- Lifts one corner of a small ducted quadcopter, turning clockwise seen from above. 200,000 a year.
- Hover: 0.3 N at 13,500 rpm. Peak: 18,400 rpm and 4.8 mN·m.
- Datum: the motor's shoulder, on the shaft's axis.
- Shaft: 1.5 mm across with a flat 0.2 mm deep and shallow barbs; it stands 4.6 mm above the shoulder.
- Motor bell: 17.2 mm across, its edge at least 2 mm below the shoulder.
- Duct: 64 mm bore, top rim 3.6 mm above the shoulder.
- The owner pulls it off by hand, at about 25 N, and pushes on a new one.
- It may strike furniture.
- An anticlockwise propeller is used beside it, marked with two dots; the two must not be confused.

Lift at a modest speed calls for much blade area, so I use three wide blades. They are about 12.5 mm across in plan at 14 mm radius, and their pitch falls from 32° near the hub to 18° at the tip. The squared tips reach 30.2 mm radius and clear the duct by 1.8 mm.

PA6 bends where a stiffer plastic would snap, and it grips the shaft. Blade edges are about 0.6 mm thick so that they fill in the mould.

A bore tight over its whole length would be hard to pull off. Mine is 0.04 mm under the shaft only in its upper part, where it holds 1.9 mm of shaft, and 0.04 mm over it below. The flat carries the torque. The 10.5 mm hub is cored from below, leaving a 4 mm boss round the shaft, which avoids a thick lump that would sink. One recessed dot on top marks it as clockwise.

CAD program (CadQuery, mm):

```python
"""Propeller CW. Its axis is z, and the motor's shoulder lies at z = 21 (HUB_BOTTOM)."""

import math
import cadquery as cq

DRAFT = 1.0
DOTS, DOT_D = {-1: 1, 1: 2}, 1.2  # moulded on each hub, and under the duct that it belongs in: one for clockwise, two for anticlockwise
SHAFT_D = 1.5
SHAFT_FLAT = 0.2
HUB_D, HUB_BOTTOM, HUB_TOP = 10.5, 21, 26
HUB_GRIP = 23.7  # the bore is tight only above this height, so that a propeller pulls off with about 25 N
PROP_R, BLADE_EDGE = 30.3, 0.7  # edges that fill in the mould
BLADE = [  # radius, leading and trailing edge from the blade's centre line, height of that line, pitch angle, thickness
    (3.6, 2.0, -2.2, 23.6, 31, 1.4), (7, 3.6, -3.8, 23.0, 32, 1.3), (10.5, 5.4, -5.6, 22.4, 31, 1.2),
    (14, 6.3, -6.2, 22.1, 28, 1.15), (18, 6.1, -6.1, 22.4, 25.5, 1.1), (22, 5.5, -5.7, 22.9, 23, 1.1),
    (26, 4.8, -5.1, 23.4, 20.5, 1.1), (31, 3.8, -4.1, 24.0, 18, 1.1),
]


def lean(height, angle=DRAFT):
    return abs(height) * math.tan(math.radians(angle))


def polar(centre, radius, angle):
    return centre[0] + radius * math.cos(math.radians(angle)), centre[1] + radius * math.sin(math.radians(angle))


def pin(at, root, tip, d, draft):
    """An upright boss or hole, d across at its tip and wider by the draft at its root."""
    return cq.Solid.makeCone(d / 2, d / 2 + lean(root - tip, draft), abs(root - tip),
                             cq.Vector(*at, tip), cq.Vector(0, 0, root - tip))


def shaft(d, flat, bottom, top):
    """A round shaft with one flat, towards +x."""
    x = d / 2 - flat
    y = math.sqrt((d / 2) ** 2 - x**2)
    return (
        cq.Workplane("XY", origin=(0, 0, bottom))
        .moveTo(x, y)
        .threePointArc((-d / 2, 0), (x, -y))
        .close()
        .extrude(top - bottom)
    )


def blade_line(row, sense, t):
    """A point of a blade's chord: t is 0 at the trailing and 1 at the leading edge."""
    r, lead, trail, z, pitch, _ = row
    y = trail + (lead - trail) * t
    return cq.Vector(r, sense * y, z + y * math.tan(math.radians(pitch)))


def propeller(sense):
    """Three blades; sense 1 turns anticlockwise seen from above."""
    sections = []
    for row in BLADE:
        back, middle, front = (blade_line(row, sense, t) for t in (0, 0.55, 1))
        edge = cq.Vector(0, 0, BLADE_EDGE / 2)
        camber = cq.Vector(0, 0, 0.06 * (row[1] - row[2]))
        swell = cq.Vector(0, 0, row[5] - BLADE_EDGE / 2 + 0.15)
        sections.append(cq.Wire.assembleEdges([
            cq.Edge.makeBezier([back + edge, middle + camber + swell, front + edge]),
            cq.Edge.makeLine(front + edge, front - edge),
            cq.Edge.makeBezier([front - edge, middle + camber - swell, back - edge]),
            cq.Edge.makeLine(back - edge, back + edge),
        ]))

    # the squared tip with its round corners
    corner = 4.25
    outline = (
        cq.Sketch()
        .polygon([(0, -9), (22, -9), (22, -7.2), (PROP_R - 0.15, -corner + 0.5),
                  (PROP_R - 0.15, corner - 0.5), (22, 7.2), (22, 9), (0, 9), (0, -9)])
        .vertices(">X")
        .fillet(2.2)
    )
    blade = cq.Workplane(obj=cq.Solid.makeLoft(sections)).intersect(
        cq.Workplane("XY").placeSketch(outline).extrude(2 * HUB_TOP)
    )

    prop = cq.Workplane(obj=pin((0, 0), HUB_BOTTOM, HUB_TOP, HUB_D - 0.12, 0.7)).edges(">Z").fillet(0.4)
    for k in range(3):
        prop = prop.union(blade.rotate((0, 0, 0), (0, 0, 1), 120 * k))
    prop = (
        prop.cut(pin((0, 0), HUB_BOTTOM - 1, HUB_TOP - 1.2, HUB_D - 2.6, DRAFT))  # cored
        .union(cq.Workplane(obj=pin((0, 0), HUB_TOP - 1, HUB_BOTTOM, 4, DRAFT)))
        .cut(shaft(SHAFT_D - 0.04, SHAFT_FLAT - 0.02, HUB_BOTTOM, HUB_TOP))  # 0.04 tight on the shaft's barbs
        .cut(shaft(SHAFT_D + 0.04, SHAFT_FLAT, HUB_BOTTOM, HUB_GRIP))
        .cut(pin((0, 0), HUB_BOTTOM, HUB_BOTTOM + 0.5, SHAFT_D - 2 * SHAFT_FLAT, 45))
        .cut(pin((0, 0), HUB_TOP, HUB_TOP - 0.4, 2.2, 20))
    )
    for k in range(DOTS[sense]):
        prop = prop.cut(pin(polar((0, 0), HUB_D / 2 - 2.2, 40 * k), HUB_TOP, HUB_TOP - 0.2, DOT_D, 20))
    return prop


result = propeller(-1)
```
